An axle beam rocks ±1.8° about a pivot and carries a wheel unit at each end. It has two upright side walls; you are designing one. y is from the pivot's middle, z from the floor.

- Pivot boss: 130 across, at y 0, z 740.
- Wheel units hang from plates 30 thick, top at z 686, from y ±363 to ±887. The wall stands on both plates and fills the space between them down to z 656.
- Two more plates, 12 thick and 570 wide, are welded between the two walls from y -363 to 363: the lower from z 656 up, the upper flush with the walls' top edge.
- Load on this wall: 115 kN down at the pivot, and up to 63 kN up at either wheel unit, y ±625.
- Cables pass at y ±625, z 734, in edging for a slot 120 x 60.
- Fixed stops: undersides at z 816, from y ±850 to ±910. The wall's ends must meet them at 1.8°.
- Deck ribs above start at z 838.

80 a year.

Rocking sets the upper edge. At y 887 the end rises 28 mm, so its top is at z 788 to meet the stop at 1.8°. Nearer the pivot the rise is small, and the wall can be 820 high: at y 363 it reaches 831 and clears the ribs by about 7. Between y 363 and 840 the edge slopes, which keeps depth where the bending grows.

The lower edge steps over the two wheel plates and drops between them to 656, so the beam is 164 deep at the pivot.

It is 15 mm S355, laser cut with boss hole and slots in one go. Apart from the boss's hole, which the welded boss fills, the thinnest place is at the cable slot, where 54 of height remains: 63 kN over 54 × 15 is about 78 MPa of shear, before the plate below is counted. Bending is greatest at the pivot: 63 kN × 625 mm is 39 kNm. Alone, a wall 164 × 15 would see about 586 MPa there, even without the boss hole, and S355 yields at 355. The two 12 mm plates between the walls carry it: half of each, 285 × 12, with 152 between their middles, sees about 76 MPa. So the wall must be welded to both along their full length. Just outside them, at y 363, the wall is 134 deep and the bending is 63 kN × 262 mm, or 16.5 kNm: alone it would see about 368 MPa. With half of the wheel plate, 300 × 30, welded under it, its top edge sees about 150 MPa. So it must be welded along both wheel plates too. The boss hole has 0.4 of play for lining up before welding.

The model, in OpenSCAD:

```openscad
// Beam web, drawn flat: the model's x is the brief's y, and its y is the brief's z.

$fn = 96;

eps = 0.1;

SIDES = [-1, 1];
WHEEL_Y = 625;
DROP_Z = 734;
CABLE_SLOT = [120, 60];
PIVOT_Z = 740;
BEAM_BOSS_D = 130;
SEAT_Z = 656;
SEAT = [600, 524, 30];
BEAM_WEB = 15;
BEAM_TOP = 820;
BEAM_IN = WHEEL_Y - SEAT[1] / 2;
BEAM_OUT = WHEEL_Y + SEAT[1] / 2;
BEAM_STEP_Y = 840;
BEAM_STEP_Z = 788;

half = [
    [BEAM_IN, SEAT_Z],
    [BEAM_IN, SEAT_Z + SEAT[2]],
    [BEAM_OUT, SEAT_Z + SEAT[2]],
    [BEAM_OUT, BEAM_STEP_Z],
    [BEAM_STEP_Y, BEAM_STEP_Z],
    [BEAM_IN, BEAM_TOP]
];

module slot(size) {
    hull()
        for (s = SIDES)
            translate([s * (size[0] - size[1]) / 2, 0])
                circle(d = size[1]);
}

module web() {
    difference() {
        linear_extrude(height = BEAM_WEB)
            polygon(concat(half, [for (i = [len(half) - 1 : -1 : 0]) [-half[i][0], half[i][1]]]));

        translate([0, PIVOT_Z, -eps])
            cylinder(h = BEAM_WEB + 2 * eps, r = BEAM_BOSS_D / 2 + 0.2);

        for (s = SIDES)
            translate([s * WHEEL_Y, DROP_Z, -eps])
                linear_extrude(height = BEAM_WEB + 2 * eps)
                    slot(CABLE_SLOT);
    }
}

web();
```
